This deck piece of a small indoor robot carries one gearmotor in a frame made for 3 mm sheet, and it must be smoke-tinted and see-through. From the middle of the motor's face, x across and y rearward, it spans x -27 to 35 and y -1.9 to 42 mm, but leaves the corner beyond x 16.3 and y 25.5 free. Two 2.18 mm screws at (±9.4, 4), each pulling 180 N under a 4.2 mm head from below, hold the motor against 0.177 N m about y, M3 screws pass at (±16.1, 6.9), (±21.9, 6.9), (-19, 2.5), (-15.8, 17.8), (-3.1, 19.4) and (0, 32.2), and the robot needs a 4.2 x 8.4 opening at (-7.8, 12), long along y, and a round-ended 10.2 x 5 one at (25.9, 14.8), long along x; 200,000 a year.

The plate is flat and has to be see-through, so I cut it by laser from tinted acrylic sheet. That needs no tool of its own and follows easily if the robot's maker moves a hole.

The motor's torque adds little: 0.177 N m over screws 18.8 mm apart is 9.4 N at each. Their own 180 N presses with 19 MPa under the heads, which acrylic bears. Cracks are the greater worry in acrylic, so all six corners of the outline have a 1.5 mm radius, above all the inner one at the missing corner, and the rectangular opening has 0.5 mm in its corners.

The motor's screws get 2.4 mm holes and the M3 screws 3.3 mm. The narrowest web through the full thickness is 2.0 mm, between the hole at (-19, 2.5) and its two neighbours. Holes are cut before the outline, while the sheet still holds the piece still.

Two M3 screws can't have the usual 5.6 mm head on the deck. The hole of one, at (-3.1, 19.4), lies under the motor, whose 12 mm wide body rests on the deck back to y 24 and leaves no room for a head, a nut or a screw's end. So this hole has a 6 mm counterbore from above, 1.8 mm deep, where a button head 5.7 mm across and 1.65 mm high lies 0.15 mm below the motor. Its flat seat doesn't wedge the acrylic apart, as a countersink would. It leaves 1.2 mm of acrylic under the head and, at the top, 1.3 mm beside the rectangular opening. A stock cutter makes it after the laser, which is one more step for each plate. The screw's nut or thread is below the deck; it is tightened before the motor goes on, and can be reached again only with the motor off. The motor's own two screws then go in last, from below, so wherever the robot's piece below covers them, at (±9.4, 4), I ask its designer for a 5 mm hole that passes the 4.2 mm head and the screwdriver.

The other is at (-19, 2.5), only 5.3 mm from each of its two neighbours, so 5.6 mm heads would overlap by 0.3 mm. This screw gets a 4.5 mm head, made to order, which clears theirs by 0.2 mm. Nuts 5.5 mm across flats don't fit side by side either, so I ask the designer of the robot's piece below for an M3 thread at this place. The small head bears on only 7.4 mm² of acrylic. Both of these screws are therefore tightened to 140 N at most, which presses with 19 MPa under the small head and 8 MPa under the sunk one.

The model, in OpenSCAD:

```openscad
// Chassis.

$fn = 96;

EAR_X = 9.4;
EAR_R = 4;
BOLT_HOLE = 2.4;
CHASSIS_T = 3;
CHASSIS_R = 1.5;
CHASSIS_HOLE = 3.3;
CHASSIS_FRONT = -1.9;
CHASSIS_LEFT = -27;
CHASSIS_RIGHT = 35;
CHASSIS_BACK = 42;
CUT_OUT = [16.3, 25.5];
CHASSIS_HOLES = [[-16.1, 6.9], [16.1, 6.9], [-21.9, 6.9], [21.9, 6.9], [-19, 2.5], [-15.8, 17.8], [-3.1, 19.4], [0, 32.2]];
WINDOW = [-7.8, 12];
WINDOW_W = 4.2;
WINDOW_L = 8.4;
WINDOW_R = 0.5;
SLOT = [25.9, 14.8];
SLOT_L = 10.2;
SLOT_W = 5;
SUNK_HOLE = [-3.1, 19.4];  // sinks a button head under the motor
SUNK_D = 6;
SUNK_DEPTH = 1.8;
EARS = [[EAR_X, EAR_R], [-EAR_X, EAR_R]];
eps = 0.01;

module outline() {
    // rounds the outer corners and the inner one
    offset(r = CHASSIS_R)
        offset(r = -2 * CHASSIS_R)
            offset(delta = CHASSIS_R)
                polygon([
                    [CHASSIS_LEFT, CHASSIS_FRONT],
                    [CHASSIS_RIGHT, CHASSIS_FRONT],
                    [CHASSIS_RIGHT, CUT_OUT[1]],
                    CUT_OUT,
                    [CUT_OUT[0], CHASSIS_BACK],
                    [CHASSIS_LEFT, CHASSIS_BACK]
                ]);
}

module window() {
    offset(r = WINDOW_R)
        square([WINDOW_W - 2 * WINDOW_R, WINDOW_L - 2 * WINDOW_R], center = true);
}

module slot() {
    hull()
        for (side = [-1, 1])
            translate([side * (SLOT_L - SLOT_W) / 2, 0])
                circle(d = SLOT_W);
}

module plan() {
    difference() {
        outline();
        translate(WINDOW) window();
        translate(SLOT) slot();
        for (p = CHASSIS_HOLES)
            translate(p) circle(d = CHASSIS_HOLE);
        for (p = EARS)
            translate(p) circle(d = BOLT_HOLE);
    }
}

difference() {
    linear_extrude(height = CHASSIS_T) plan();
    translate([SUNK_HOLE[0], SUNK_HOLE[1], CHASSIS_T - SUNK_DEPTH])
        cylinder(d = SUNK_D, h = SUNK_DEPTH + eps);
}
```
